We need the moving tube of a 10 kN actuator, loaded in compression. Datum is its lower end; the upper end is at 240.5 mm.

- **Below:** it stands on a bronze nut whose M33 x 1.5 male thread reaches from 3 to 23 mm. The nut goes on up to 39 mm at 29.5 mm diameter.
- **Inside:** a screw with a 29 mm collar runs up the middle.
- **Above:** a rod eye screws in. Going down from the top, it has a 33 mm pilot to 0.5 mm, a 30 mm neck to 6.5 mm, and an M33 x 1.5 thread from 8 to 19.5 mm. An M4 set screw must lock on the neck.
- **Outside:** it slides 156 mm through plastic guides of 40.12 mm bore and a rubber wiper.

Indoor air, wiped with grease. Yearly need is 600.

The guides set the outside at 40 mm and the collar asks for more than 29 inside. Precision steel tube of 42 x 6 gives both: its 30 mm bore stays as delivered, and the outside is ground down and then matt chromed for the guides and wiper.

Each end is turned with an M33 x 1.5 socket. The lower thread runs to 25 mm depth and the upper from 7.5 to 22 mm, each followed by a 3 mm relief. Both sockets are cut into the 5 mm wall, so the bore between them stays plain.

The least steel is on the chamfered end faces, rings from 34.4 to 39 mm with about 265 mm². That gives 10,000 / 265 = 38 MPa, low for S355. The M4 hole is 3.5 mm below the top, level with the eye's neck.

The model, in build123d:

```python
"""Push tube. Ground outside before it is chromed."""

from math import hypot
from build123d import *

OVERTRAVEL = 2  # from each end of the stroke to its dead stop
THRUST_BEARING = (20, 47, 14)
WORM_Z = 82
HUB_TOP = 10
UPPER_BEARING_Z = WORM_Z + HUB_TOP
COLLAR_Z = UPPER_BEARING_Z + THRUST_BEARING[2]
SHOULDER_H = 5
NUT_Z = COLLAR_Z + SHOULDER_H + OVERTRAVEL
NUT_FLANGE_H = 17
ROD_D, ROD_BORE, ROD_THREAD, ROD_TOP_Z = 40, 30, 33, 370.5
ROD_Z = NUT_Z + NUT_FLANGE_H
ROD_LOWER_THREAD, ROD_UPPER_THREAD = 25, (7.5, 22)  # depths from the ends
EYE_LOCK_Z = 367
UP = (Align.CENTER, Align.CENTER, Align.MIN)
HALF_RELIEF = 0.4  # an inside relief is this much over its thread


def chamfered(rows):
    """The corners of an outline, with each chamfer as two."""
    out = []
    for k, (d, z, *c) in enumerate(rows):
        for other in (rows[k - 1], rows[(k + 1) % len(rows)]) if c else ():
            part = c[0] / hypot((other[0] - d) / 2, other[1] - z)
            out.append((d + (other[0] - d) * part, z + (other[1] - z) * part))
        out += [] if c else [(d, z)]
    return out


def half_section(rows):
    """The half section of a turned piece, to be revolved about Z."""
    return Face(Wire.make_polygon([(d / 2, 0, z) for d, z in chamfered(rows)]))


ROD_LENGTH = ROD_TOP_Z - ROD_Z
ROD_RELIEF_D, ROD_RELIEF_W = ROD_THREAD + HALF_RELIEF, 3


def rod_socket(plain, depth):
    """An M33 socket, by depth from the tube's end: lead-in, thread, relief."""
    return [(ROD_RELIEF_D, 0, 0.5), (ROD_RELIEF_D, plain), (ROD_THREAD, plain), (ROD_THREAD, depth), (ROD_RELIEF_D, depth),
            (ROD_RELIEF_D, depth + ROD_RELIEF_W), (ROD_BORE, depth + ROD_RELIEF_W)]


ROD_SOCKETS = (2, ROD_LOWER_THREAD), ROD_UPPER_THREAD

upper = [(d, ROD_LENGTH - z, *c) for d, z, *c in rod_socket(*ROD_SOCKETS[1])]
with BuildPart() as tube:
    revolve(half_section([(ROD_D, 0, 0.5), (ROD_D, ROD_LENGTH, 0.5), *upper, *rod_socket(*ROD_SOCKETS[0])[::-1]]), Axis.Z)
    with Locations(Location((0, 0, EYE_LOCK_Z - ROD_Z), (0, 90, 0))):
        Cylinder(2, ROD_D, align=UP, mode=Mode.SUBTRACT)

result = tube.part
```
